Between a mower's blade motor and its cutting disc sits this part. Heights are upwards from the lower end of the motor's shaft, which points down.

1. Shaft: 8 mm across, with a flat 1 mm deep along its lowest 16.5 mm and an M4 hole in its end. A 12 mm washer can go under it.
2. The disc is 2.5 mm thick, with its top face at 2.5 mm and a centre hole of 16.2 mm. Three M4 screws come up through it on a radius of 14.5 mm.
3. The motor's housing begins at 17.5 mm.
4. The blade tips run on a circle of 280 mm at 3000 rpm and should stay level.
5. Torque reaches 0.38 N m, and blades hit stones.
6. Wet clippings all season. 8,000 a year.

Running true matters most here: a tilt of 0.02 mm across a 40 mm seat becomes 0.14 mm on the 280 mm tip circle. So the bore, the 16 mm pilot and the seat are all turned in one chucking, and only the boss is turned in a second. Aluminium 6061 cuts quickly, stands wet grass and adds little to the mass that has to be braked.

The seat is the underside of a flange 40 mm across. It is 7 mm thick, which gives the three M4 screws a full thread in aluminium.

Above it a 20 mm boss leaves 6 mm of wall for an M5 set screw on the shaft's flat. The boss ends at 17 mm, half a millimetre below the motor's housing. The lower end is flush with the shaft, so a washer and a screw in the shaft's end hold the hub up even if the set screw loosens.

CAD program (build123d, mm):

```python
"""Blade hub. z = 0 lies 13 mm below the lower end of the motor's shaft."""

import math
from build123d import *

def tan(degrees):
    return math.tan(math.radians(degrees))


def polar(radius, degrees):
    return radius * math.cos(math.radians(degrees)), radius * math.sin(math.radians(degrees))


CUTTER_SHAFT = 8
DISC_SEAT = 15.5
DISC_WALL = 2.5
BLADE_HUB_D, BLADE_HUB_FLANGE, BLADE_HUB_BOSS, BLADE_HUB_TOP, BLADE_HUB_PILOT, BLADE_HUB_SCREW_AT = 40, 7, 20, 30, 16, 26.3
DISC_SCREWS = [polar(14.5, 60 + 120 * k) for k in range(3)]


def peg(d, wide, narrow, at=(0, 0), draft=0.5, plane=Plane.XY):
    """A round boss or core pin, d across at height wide."""
    base = Plane(plane.from_local_coords((*at, wide)), plane.x_dir, plane.z_dir * math.copysign(1, narrow - wide))
    length = abs(narrow - wide)
    return Solid.make_cone(d / 2, d / 2 - length * tan(draft), length, base) if draft else Solid.make_cylinder(d / 2, length, base)


def cut(*shapes):
    add(shapes, mode=Mode.SUBTRACT)


def bores(d, places, z0, z1, draft=0.0):
    cut(*[peg(d, z0, z1, at, draft) for at in places])


flange, foot = DISC_SEAT + BLADE_HUB_FLANGE, DISC_SEAT - DISC_WALL
with BuildPart() as hub:
    with BuildSketch(Plane.XZ):
        Polygon(
            (CUTTER_SHAFT / 2, foot), (BLADE_HUB_PILOT / 2 - 0.5, foot), (BLADE_HUB_PILOT / 2, foot + 0.5), (BLADE_HUB_PILOT / 2, DISC_SEAT), (BLADE_HUB_D / 2, DISC_SEAT),
            (BLADE_HUB_D / 2, flange - 0.5), (BLADE_HUB_D / 2 - 0.5, flange), (BLADE_HUB_BOSS / 2, flange), (BLADE_HUB_BOSS / 2, BLADE_HUB_TOP - 0.5), (BLADE_HUB_BOSS / 2 - 0.5, BLADE_HUB_TOP),
            (CUTTER_SHAFT / 2 + 0.5, BLADE_HUB_TOP), (CUTTER_SHAFT / 2, BLADE_HUB_TOP - 0.5), align=None)
    revolve(axis=Axis.Z)
    bores(4, DISC_SCREWS, DISC_SEAT, flange)
    cut(peg(5, 0, BLADE_HUB_BOSS, (0, BLADE_HUB_SCREW_AT), 0, Plane.YZ))  # M5 set screw

result = hub.part
```
